Our filter can is a thin stainless tube, 120 mm outside and 2 mm thick, and its top must open for a new element every few weeks. Its wall is too thin for threads. Design what goes round the can's upper end to hold the lid's screws; a flat lid will be drilled to match.

The lid carries a rubber gasket 3 mm thick, 120 mm outside and 104 mm inside, into which the can's edge presses. Squeeze it by a fifth and no more, however hard somebody tightens the screws. Vacuum of up to 40 kPa pulls the lid on, so the screws only hold it while the blower is off. A column's face is 130 mm from the can's axis. Damp air; 60 pieces a year.

To limit the squeeze, the lid has to land on metal. I weld a flat ring round the can with its top 2.4 mm above the can's edge. When the lid meets it, the 3 mm gasket is pressed to 2.4, and more torque changes nothing.

The ring is 6 mm thick, so 3.6 mm of it still overlaps the can for the weld, and an M5 thread gets more than its own diameter. The bore is 120.3 mm, to slip over the tube.

Four M5 threads lie on a 67 mm radius. With an outside diameter of 148 mm that leaves over 4 mm of metal both inside and outside each thread. Four are enough, because the vacuum does the sealing.

The material is 304, like the can it is welded to. The outline is cut by laser; the holes are drilled and tapped in a jig.

CAD program (build123d, mm):

```python
"""Filter ring."""

import math
from build123d import *

FILTER_D = 120
FILTER_LID_D = 148
FILTER_RING_T = 6
FILTER_M = 5
FILTER_BOLT_R = 67
PITCH = {4: 0.7, 5: 0.8, 6: 1, 8: 1.25, 10: 1.5, 12: 1.75, 16: 2, 20: 2.5}
DOWN = (0, 0, -1)


def polar(r, angle):
    return (r * math.cos(math.radians(angle)), r * math.sin(math.radians(angle)))


def ring(r, count, start=0):
    return [polar(r, start + 360 * k / count) for k in range(count)]


def tapped(at, along, m, depth, thread=None, pitch=None):
    """A thread through a wall, or of that length in a blind hole."""
    return dict(at=at, along=along, d=round(m - (pitch or PITCH[m]), 2), depth=depth, tap=m, thread=thread, pitch=pitch or PITCH[m])


def drill(holes):
    """Takes the holes out of the part in hand."""
    tools = []
    for h in holes:
        plane, d = Plane(h["at"], z_dir=h["along"]), h.get("ream") or h.get("tap") or h["d"]
        if h.get("thread"):
            point = h["depth"] + h["d"] / 2 / math.tan(math.radians(59))
            side = [(0, 0), (d / 2, 0), (d / 2, h["thread"]), (h["d"] / 2, h["thread"]), (h["d"] / 2, h["depth"]), (0, point)]
            tools.append(plane * Solid.revolve(Face(Wire.make_polygon([(r, 0, z) for r, z in side])), 360, Axis.Z))
        else:
            tools.append(Solid.make_cylinder(d / 2, h["depth"], plane))
    add(tools, mode=Mode.SUBTRACT)


def annulus(d, bore, length):
    """A ring or round tube along z."""
    with BuildPart() as part:
        with BuildSketch():
            Circle(d / 2)
            Circle(bore / 2, mode=Mode.SUBTRACT)
        extrude(amount=length)
    return part.part


FILTER_BOLTS = ring(FILTER_BOLT_R, 4, 45)
FILTER_RING_HOLES = [tapped((x, y, FILTER_RING_T), DOWN, FILTER_M, FILTER_RING_T) for x, y in FILTER_BOLTS]

with BuildPart() as rim:
    add(annulus(FILTER_LID_D, FILTER_D + 0.3, FILTER_RING_T))
    drill(FILTER_RING_HOLES)

result = rim.part
```
